A mobile robot's electrical units sit on one drawer that slides out to the rear. 30 a year.

Datum: rear face of a fixing wall inside the robot, and the centre line.
- Runners: level faces from 125 to 137 mm on each side, starting 488 mm ahead of the datum. Keeper bars 4 mm above them reach in to 127 mm.
- Fixing wall: 210 mm wide, top 5 mm below the runners' faces, M5 threads 15 mm below those faces, ±90 mm, reached from behind.
- Robot's rear wall, 252 mm behind: opening 238 mm wide, with a slot 275 × 5 mm for the drawer's edges. The drawer must not fall out. The robot is open above until its deck goes on.
- Units, each with two M4 threads underneath: inverter 230 × 160 mm, computer 140 × 110, two drivers 100 × 55, converter 90 × 55, fuse block 160 × 45, two contactors 55 × 45, relay 100 × 24, receiver 60 × 45. Together 8 kg.
- Circuit board: holes 80 × 50 mm apart.
- Earth: the inverter gives 230 V, so the drawer is earthed by a ring terminal on an M4 screw with a nut.

A flat plate with one bent lip does this. I cut it from 3 mm 5052: it slides in the 4 mm gap with 1 mm of play, and 90 N spread over the 250 mm between the runners bends it only about 0.25 mm.

The plate is 272 mm wide, 1 mm clear of each runner's wall. Its corners taper in by 5 mm over 15 mm, so that it finds the runners. The 210 mm wide lip turns down 25 mm behind the fixing wall and takes two screws in 6.6 mm holes.

Two M4 screws, 122 mm either side of the centre line, are the stops. Their heads pass between the keepers but are wider out than the opening and too high for the slot, so they catch the rear wall with about 95 mm of tray still inside. For the same reason they are screwed in from above only when the drawer is in, before the deck goes on.

The inverter, the largest unit, lies across the rear, and the smaller ones fill the front. Units are screwed from below through 4.5 mm holes. One more such hole, between relay and board, takes the earth screw. The board stands on four pressed-in standoffs, whose holes are reamed.

The model, in build123d:

```python
"""Tray. x = 0 is the centre line; y runs to the rear, with the fixing wall's rear face at y = 363; z = 0 is the plate's underside, on the runners."""

import math
from collections import namedtuple
from build123d import *

def corners(length, width, x=0, y=0):
    return [(x + i * length / 2, y + j * width / 2) for i, j in ((1, 1), (-1, 1), (-1, -1), (1, -1))]


LEAD_IN = 0.5
PITCH = {3: 0.5, 4: 0.7, 5: 0.8, 6: 1, 8: 1.25, 10: 1.5, 12: 1.75}
CLEAR = {3: 3.4, 4: 4.5, 5: 5.5, 6: 6.6, 8: 9, 10: 11}
SLOT_ARC = 80
RAIL_X = 155
POST_W = 30
POST_YS = (-110, 110, 340, 590)
RUNNER_T = 3
CRADLE_FRONT = 363
SLIDE_PLAY = 1
EARTH_AT = {"pan": (-10, -160), "lid": (0, 110), "tray": (30, 57), "rib": (90, 208)}
BATTERY_W = 230
TRAY_T, TRAY_LIP, TRAY_SCREWS, TRAY_STOPS = 3, 25, [(-90, -15), (90, -15)], [(-122, -30), (122, -30)]
POWER_BOARD_AT = (71, 97)
POWER_HOLES = corners(80, 50)
TRAY_UNITS = {
    "Inverter": ("sine inverter 48 V to 230 V 2 kVA with 30 mA residual current breaker", (230, 160, 85), 4200, [(0, 272)]),
    "Computer": ("fanless computer 12 V 40 W with radio link and network switch", (140, 110, 50), 1100, [(-46, 125)]),
    "Converter": ("DC-DC converter 48 V to 12 V 8 A", (90, 55, 30), 350, [(71, 159)]),
    "Contactor": ("DC contactor 48 V 100 A with pre-charge and mirror contact, coil 12 V with suppressor", (55, 45, 55), 400, [(-86, 35), (-26, 35)]),
    "Fuse block": ("fuse block 58 V with bus bars, 60 A, 2 x 30 A and 2 x 5 A", (160, 45, 35), 360, [(-35, -25)]),
    "Safety relay": ("two-channel safety relay 12 V with three stop inputs, monitored reset and feedback loop", (100, 24, 70), 220, [(62, 32)]),
    "Stop receiver": ("two-channel radio emergency stop receiver 12 V, with its hand transmitter", (60, 45, 30), 150, [(82, -25)]),
    "Wheel driver": ("twin brushless driver 48 V 2 x 20 A with safe torque off, 24 V brake outputs and a release input to them", (100, 55, 35), 450,
                     [(-57, -88), (57, -88)]),
}
ADD, CUT = Mode.ADD, Mode.SUBTRACT


def across_y(y, way=1, x=0, z=0):
    """The plane at y that looks along way * Y; its own x is X."""
    return Plane((x, y, z), x_dir=(1, 0, 0), z_dir=(0, way, 0))


def across_z(z, way=1, x=0, y=0):
    """The plane at z that looks along way * Z; its own x is X."""
    return Plane((x, y, z), x_dir=(1, 0, 0), z_dir=(0, 0, way))


def outline(points, plane=Plane.XY):
    return plane * Face(Wire.make_polygon([(*p, 0) for p in points]))


def rods(d, z0, z1, at=((0, 0),), plane=Plane.XY, mode=ADD):
    with BuildSketch(plane.offset(z0)) as sketch:
        with Locations(*at):
            Circle(d / 2)
    extrude(sketch.sketch, z1 - z0, dir=plane.z_dir, mode=mode)


def prism(points, z0, z1, plane=Plane.XY, mode=ADD):
    extrude(outline(points, plane.offset(z0)), z1 - z0, dir=plane.z_dir, mode=mode)


def bent_strip(points, thickness, width, plane, radius=None):
    """Bent sheet from its middle line, drawn on the plane and reaching half the width to each side."""
    with BuildSketch(plane) as section:
        with BuildLine():
            FilletPolyline(*points, radius=(radius or thickness) + thickness / 2)
        trace(line_width=thickness)
    extrude(section.sketch, width / 2, dir=plane.z_dir, both=True)


Cut = namedtuple("Cut", "kind plane d depth at", defaults=([(0, 0)],))


def pilot_depth(cut):
    """How deep the drill's full diameter goes."""
    return cut.depth + {"tap": 3 * PITCH.get(cut.d, 0), "ream": 1}.get(cut.kind, 0)


def pilot_d(cut):
    return {"tap": round(cut.d - PITCH.get(cut.d, 0), 1), "ream": round(cut.d - 0.2, 1)}.get(cut.kind, cut.d)


def machine(cuts, mode=CUT):
    for cut in cuts.values():
        if cut.kind in ("slot", "arc"):
            with BuildSketch(cut.plane) as slot:
                if cut.kind == "arc":
                    SlotArc(Edge.make_circle(cut.at[0], start_angle=cut.at[1] - SLOT_ARC / 2, end_angle=cut.at[1] + SLOT_ARC / 2), cut.d)
                else:
                    SlotCenterPoint((Vector(cut.at[0]) + Vector(cut.at[1])) / 2, cut.at[1], cut.d)
            extrude(slot.sketch, cut.depth, dir=-cut.plane.z_dir, mode=mode)
            continue
        mouth = [(cut.d + 2 * LEAD_IN, 0), (cut.d, -LEAD_IN)] if cut.kind == "bore" else [(cut.d, 0)]
        floor = [(0, -cut.depth)]
        if cut.kind in ("drill", "tap", "ream"):
            step = [] if cut.kind == "drill" else [(pilot_d(cut), -cut.depth), (pilot_d(cut), -pilot_depth(cut))]
            floor = [*step, (0, -pilot_depth(cut) - pilot_d(cut) / 2 * math.tan(math.radians(20)))]
        section = outline([(d / 2, z) for d, z in [(0, 0), *mouth, (cut.d, -cut.depth), *floor]], Plane.XZ)
        with Locations(*spots(cut)):
            add(Solid.revolve(section, 360, Axis.Z), mode=mode)


def spots(cut, lift=0):
    """The places of a pattern's holes, lifted off its plane."""
    return [cut.plane.location * Pos(x, y, lift) for x, y in cut.at]


def unit_screws(size, x=0, y=0):
    """The two screws under an electrical unit, on a diagonal."""
    return corners(size[0] - 14, size[1] - 14, x, y)[::2]


def screws_under(units):
    return [hole for _, size, _, places in units.values() for at in places for hole in unit_screws(size, *at)]


RUNNER_X = RAIL_X - POST_W / 2
RUNNER_FRONT = POST_YS[0] - POST_W / 2
TRAY_W = 2 * (RUNNER_X - RUNNER_T - SLIDE_PLAY)
TRAY_CUTS = {"standoffs": Cut("ream", across_z(TRAY_T, 1, *POWER_BOARD_AT), 4.2, TRAY_T + 1, POWER_HOLES),
             "stops": Cut("tap", across_z(TRAY_T), 4, TRAY_T + 1.5, TRAY_STOPS)}

front, rear, lip = RUNNER_FRONT + 3, CRADLE_FRONT - 8, CRADLE_FRONT + TRAY_T / 2
with BuildPart() as tray:
    half = [(TRAY_W / 2 - 5, front), (TRAY_W / 2, front + 15), (TRAY_W / 2, rear - 15), (TRAY_W / 2 - 5, rear)]
    prism(half + [(-x, y) for x, y in half[::-1]], 0, TRAY_T)
    bent_strip([(rear - 10, TRAY_T / 2), (lip, TRAY_T / 2), (lip, -TRAY_LIP)], TRAY_T, BATTERY_W - 20, Plane.YZ)
    rods(CLEAR[6], -TRAY_T, 0, TRAY_SCREWS, across_y(CRADLE_FRONT, -1), CUT)
    rods(CLEAR[4], 0, TRAY_T, [*screws_under(TRAY_UNITS), EARTH_AT["tray"]], mode=CUT)
    machine(TRAY_CUTS)

result = tray.part
```
